- This part is the driven hinge's housing in a robot thumb: it holds the hinge pin at one end and a gearmotor at the other.
- Datum: middle of the hinge pin; x along the pin, y toward the digit's back, motor toward -z.
- Hinge: 3.01 mm hardened pin. A 7 mm wide tongue with a 9.6 mm long bush turns 90° toward the front.
- Gearmotor: 10 mm across, axis at y = 2.3, face at z = -22.2. Its threaded 7.5 mm nose reaches z = -19.7 and takes a 9 × 1.5 mm ring nut. A 6.5 mm wide block on its front must stop it turning.
- A nut on the motor's screw travels from z = -17.3 to -8.3. Guide pins 2.02 mm wide on both its sides need guiding. A 9.2 mm wide link joins the nut to the tongue, and link and tongue swing back to y = 8.4.
- A driver board on the motor's pins lies from y = -2.8 to -3.6. It is 9.2 mm wide below z = -8.6, with a 4.4 mm wide tab up to z = -5.8.
- The holder has M1.6 screws from behind at x = ±3.6, z = -23.5, and from both sides at y = -1.4, z = -17.5. It leaves 12.5 mm of width, and below z = -20.5 its back reaches in to y = 8.1. At one of the thumb's two such hinges it also has side walls there, outside x = ±5.1 from y = -0.3 backward, each with a hook in front, from y = -2.6 to -0.3 and z = -24.05 to -20.5, which must keep the housing from being pulled out toward +z.
- Load: 794 N between motor and hinge.
- 400 a year; 1,800 more share the outside, with a higher floor.

Within 12.5 mm of width, a 9.6 mm bush leaves cheeks only 1.3 mm thick. They take the pin's load at 794 / (2 × 1.3 × 3) = about 100 MPa, and guide pins rub in them, so I want hardened steel. With 2,200 pieces a year on one outside, metal injection moulding in 420 pays. Slides from both ends form the pocket and the motor's seat, whose walls taper for them. The hinge seat is ground after hardening, and the threads are tapped after sintering.

The floor is a 1 mm web clamped between the motor's face and the ring nut, which is sunk in it. At 794 N the web shears with 794 / (π × 9.15 × 1) = 28 MPa. A slot in the motor's seat takes the block and keys the motor.

Each cheek has a 2.1 mm slot on the screw's axis for the guide pins. A low bar joins the cheeks across the front. The lower end has a step for the back screws and a lug on each side.

The model, in FreeCAD:

```python
"""Fork."""

import math
import FreeCAD as App
import Part
from FreeCAD import Vector

AXIS = 2.3  # screw axis and cheek slots, behind the hinge
FORK_HALF, FORK_FRONT, FORK_BACK, FORK_TOP, FORK_END = 6.2, -4.7, 9.4, 4.5, -26.5
POCKET_HALF, POCKET_FRONT, POCKET_BACK = 4.9, -3.8, 8.55
SILL, BAR = -6.9, -8.4  # upper and lower edge of the bar across the fork's front
SLOT_W, SLOT_TOP, SLOT_END, CHEEK_ROUND = 2.1, -2.4, -19.6, 0.6
HINGE_SEAT = 3
EASY = 0.03  # play of the motor's nose in the floor
FLOOR, MOTOR_FACE = -19.7, -22.2
MOTOR_D = 10
NOSE_D = 7.5
KEY_HALF = 3.3
RING_H = 1.5
RING_SEAT = 9.15
SEAT_Y = 8.1
SEAT_TOP = -20.5
SEAT_X = 3.6
SEAT_Z = -23.5
END_HALF = 5.05
LUG_BACK = -0.4
LUG_TOP = -24.1
BOARD_Y = -2.8
SHELL_SCREW_Y = -1.4
SHELL_SCREW_Z = -17.5
X, Y, Z = Vector(1, 0, 0), Vector(0, 1, 0), Vector(0, 0, 1)


def outline(corners, axis="z", at=0):
    """A flat wire across an axis through corners (u, v), or (u, v, radius) where they are rounded."""
    place = {"x": lambda u, v: Vector(at, u, v), "y": lambda u, v: Vector(u, at, v), "z": lambda u, v: Vector(u, v, at)}[axis]
    points, bends = [place(*c[:2]) for c in corners], []
    for k, (corner, p) in enumerate(zip(corners, points)):
        r = corner[2] if len(corner) > 2 else 0
        if not r:
            bends.append([p])
            continue
        a, b = (points[k - 1] - p).normalize(), (points[(k + 1) % len(points)] - p).normalize()
        half = math.acos(max(-1, a.dot(b))) / 2
        bends.append([p + a * (r / math.tan(half)), p + (a + b).normalize() * (r / math.sin(half) - r), p + b * (r / math.tan(half))])
    edges = []
    for bend, after in zip(bends, bends[1:] + bends[:1]):
        if len(bend) > 1:
            edges.append(Part.Arc(*bend).toShape())
        if (bend[-1] - after[0]).Length > 1e-6:
            edges.append(Part.LineSegment(bend[-1], after[0]).toShape())
    return Part.Wire(edges)


def rect(u0, u1, v0, v1, r=0, r_top=None):
    r_top = r if r_top is None else r_top
    return [(u0, v0, r), (u1, v0, r), (u1, v1, r_top), (u0, v1, r_top)]


def crowned(half, front, back, r_front, r_back, draft):
    """A rounded section whose front and back fall away from the middle by the draft."""
    fall = half * math.tan(math.radians(draft))
    return [(-half, front + fall, r_front), (0, front), (half, front + fall, r_front), (half, back - fall, r_back), (0, back), (-half, back - fall, r_back)]


def slab(axis, start, end, corners):
    """Sketches an outline across an axis (x: y, z; y: x, z; z: x, y) and extrudes it from start to end."""
    way = {"x": X, "y": Y, "z": Z}[axis]
    return Part.Face(outline(corners, axis, start)).extrude(way * (end - start))


def taper(levels):
    """Lofts straight between outlines at their heights."""
    return Part.makeLoft([outline(corners, "z", z) for z, corners in levels], True, True)


def rod(at, way, d, length, end_d=None):
    if end_d is None:
        return Part.makeCylinder(d / 2, length, Vector(*at), way)
    return Part.makeCone(d / 2, end_d / 2, length, Vector(*at), way)


MOTOR_WEB = FLOOR - RING_H - MOTOR_FACE


def fork_seats():
    return [rod((FORK_HALF, 0, 0), X * -1, HINGE_SEAT, 2 * FORK_HALF), rod((0, AXIS, MOTOR_FACE), Z, NOSE_D + EASY, MOTOR_WEB)]


def fork_threads(shell_z, through):
    return [*[rod((s * SEAT_X, SEAT_Y, SEAT_Z), Y * -1, 1.6, 3.6) for s in (-1, 1)],
            *[rod((s * FORK_HALF, SHELL_SCREW_Y, shell_z), X * -s, 1.6, through) for s in (-1, 1)]]


def fork_pocket():
    top = FORK_TOP + 8
    window = [(0.15 - POCKET_HALF, SILL, 0.5), (POCKET_HALF - 0.15, SILL, 0.5), (POCKET_HALF + 0.04, top + 1), (-POCKET_HALF - 0.04, top + 1)]
    pocket = taper([(FLOOR, rect(0.2 - POCKET_HALF, POCKET_HALF - 0.2, POCKET_FRONT + 0.1, POCKET_BACK - 0.2, 1, 0.3)),
                    (top, rect(-POCKET_HALF - 0.1, POCKET_HALF + 0.1, POCKET_FRONT - 0.2, POCKET_BACK + 0.1, 1.3, 0.6))])
    pocket = pocket.fuse(slab("y", FORK_FRONT - 2.7, FORK_FRONT + 2.7, window)).removeSplitter()  # for the tongue
    for s in (-1, 1):  # leaves bosses for the side screws
        pocket = pocket.cut(slab("z", FLOOR, SHELL_SCREW_Z + 1.4, rect(s * 4.75 - 0.6, s * 4.75 + 0.6, -5, -0.1, 0, 0.3)))
    return pocket


def motor_seat():
    seat = rod((0, AXIS, MOTOR_FACE), Z * -1, MOTOR_D + 0.15, 14, MOTOR_D + 0.42)
    key = slab("y", -4, 0, [(-KEY_HALF, MOTOR_FACE), (KEY_HALF, MOTOR_FACE), (KEY_HALF + 0.15, MOTOR_FACE - 14), (-KEY_HALF - 0.15, MOTOR_FACE - 14)])
    return seat.fuse(key).removeSplitter()


def fork_head(end):
    """Two slotted cheeks with rounded edges, a back wall, and a floor that is clamped between the motor's face and its ring nut."""
    back = FORK_BACK + 0.1
    head = slab("z", end, FORK_TOP + 1, crowned(FORK_HALF, FORK_FRONT, FORK_BACK, 2.6, 2, 0.6))
    head = head.common(slab("x", -7, 7, [(BOARD_Y, end), (back, end), (back, FORK_TOP - 0.95, 3), (2.2, FORK_TOP, 0.9), (1.7, 2.8, 0.9), (-3.3, 2.8, 3.4),
                                         (FORK_FRONT - 0.1, -5, 12), (FORK_FRONT - 0.1, BAR), (BOARD_Y, BAR, 0.6)]))
    head = head.makeFillet(CHEEK_ROUND, [e for e in head.Edges if min(v.Z for v in e.Vertexes) > 0 and abs(e.CenterOfMass.x) > POCKET_HALF])
    head = head.cut(fork_pocket())
    head = head.cut(slab("x", -7, 7, rect(AXIS - SLOT_W / 2, AXIS + SLOT_W / 2, SLOT_END, SLOT_TOP, SLOT_W / 2)))
    head = head.cut(rod((0, AXIS, FLOOR), Z * -1, RING_SEAT, RING_H))
    for s in (-1, 1):
        head = head.cut(rod((s * FORK_HALF, 0, 0), X * -s, HINGE_SEAT + 0.2, 0.25, HINGE_SEAT - 0.3))
    return head.removeSplitter()


below = FORK_END - 1
fork = fork_head(FORK_END)
fork = fork.cut(slab("x", -7, 7, rect(SEAT_Y, 10, below, SEAT_TOP)))
fork = fork.cut(motor_seat())
for s in (-1, 1):
    fork = fork.cut(slab("x", s * END_HALF, s * 7, [(LUG_BACK, below), (10, below), (10, SEAT_TOP), (-3, SEAT_TOP), (-3, LUG_TOP), (LUG_BACK, LUG_TOP, 1.1)]))
    fork = fork.cut(slab("z", below, SEAT_TOP, [(s * (END_HALF - 0.7), SEAT_Y + 0.1), (s * 6, SEAT_Y + 0.1), (s * (END_HALF + 0.1), SEAT_Y - 0.7)]))
fork = fork.cut(slab("x", -7, 7, rect(LUG_BACK, 2 * AXIS - LUG_BACK, below, MOTOR_FACE)))
for bore in fork_seats() + fork_threads(SHELL_SCREW_Z, 2.1):
    fork = fork.cut(bore)

result = fork.removeSplitter()
Part.show(result)
```
